Under the covers of a laboratory robot, a tray holds the 24 V supply and two circuit boards. Needed: 400 a year. Origin at the tray's middle, x along it.

- It lies on three cross bars 40 mm wide, at x −280, 0 and 280, with M4 threads at y ±120 in each.
- Rails limit its width to 410 mm; the bars' outer edges limit its length to 600 mm.
- The supply (215 by 115 mm, 0.9 kg, fan cooled) is centred at (140, 110). It stands on two straps that lie on the tray. From its centre, they need M4 threads at (±75, ±66), and screw heads 7.6 mm wide protrude below them at (±75, ±25).
- Main board centred at (130, −80): M3 supports at (±80, ±45) and (−5, −31) from its centre.
- Drive board centred at (−140, −100): supports at (±50, 0).
- Liquid may drip from cover joints above the bars and must not collect.

Nothing on the tray needs a raised edge, and an edge would hold liquid. So it is a flat sheet, 590 by 380 by 2 mm, cut by laser from galvanised steel with no bends. The zinc protects it without paint.

- **Supply:** four 5.4 mm holes take pressed-in M4 nuts for the straps. Four 10 mm holes clear the screw heads below them, so the straps lie flat. Seven slots, 6 by 90 mm, let air in under the supply.
- **Boards:** seven 4.2 mm holes take pressed-in standoffs.
- **Drips:** twelve slots, 6 mm wide and 86 mm long, let liquid through. They lie 24 mm to the side of the cover joints, which puts their near edge 1 mm clear of the 40 mm bars; nearer in, the bars would close them.
- **Fixing:** six 4.5 mm holes over the bars' threads.

The sheet clears each rail by 15 mm.

The model, in CadQuery:

```python
"""Electronics tray."""

import cadquery as cq

CLEAR = {2.5: 2.9, 3: 3.4, 4: 4.5, 5: 5.5}  # ISO 273 clearance holes
CLINCH = {3: 4.2, 4: 5.4}  # holes for self-clinching nuts and standoffs
BAY = 280
TRAY_L = 590
TRAY_W = 380
TRAY_T = 2
TRAY_Y = 120
TRAY_SCREWS = [(x, y) for x in (-BAY, 0, BAY) for y in (-TRAY_Y, TRAY_Y)]
SUPPLY_AT = (140, 110)
STRAP_X = 75
SUPPLY_Y = 25
STRAP_Y = 66
SUPPLY_HOLES, STRAP_HOLES = ([(x, y) for x in (-STRAP_X, STRAP_X) for y in (-half, half)] for half in (SUPPLY_Y, STRAP_Y))
TRAY_DRAINS = [(x, y) for x in (24 - BAY, -24, 24, BAY - 24) for y in (-125, 0, 125)]  # beside the joints of the bays
MAIN_AT = (130, -80)
MAIN_HOLES = [(x, y) for x in (-80, 80) for y in (-45, 45)] + [(-5, -31)]
DRIVE_HOLES = [(-50, 0), (50, 0)]
TURN_BOARD_AT = (-140, -100)


def shifted(spots, a, b):
    return [(p + a, q + b) for p, q in spots]


# air comes in under the supply
vents = (
    cq.Workplane("XY")
    .pushPoints(shifted([(18 * k, 0) for k in range(-3, 4)], *SUPPLY_AT))
    .rect(6, 90)
    .extrude(TRAY_T)
    .edges("|Z")
    .fillet(2.5)
)

tray = (
    cq.Workplane("XY")
    .rect(TRAY_L, TRAY_W)
    .extrude(TRAY_T)
    .edges("|Z")
    .fillet(8)
    .faces(">Z")
    .workplane(origin=(0, 0, 0))
    .pushPoints(TRAY_SCREWS)
    .hole(CLEAR[4])
    .pushPoints(shifted(SUPPLY_HOLES, *SUPPLY_AT))
    .hole(10)
    .pushPoints(shifted(STRAP_HOLES, *SUPPLY_AT))
    .hole(CLINCH[4])
    .pushPoints(shifted(MAIN_HOLES, *MAIN_AT) + shifted(DRIVE_HOLES, *TURN_BOARD_AT))
    .hole(CLINCH[3])
    .pushPoints(TRAY_DRAINS)
    .slot2D(2 * 40 + 6, 6, 90)
    .cutThruAll()
    .cut(vents)
)

result = tray
```
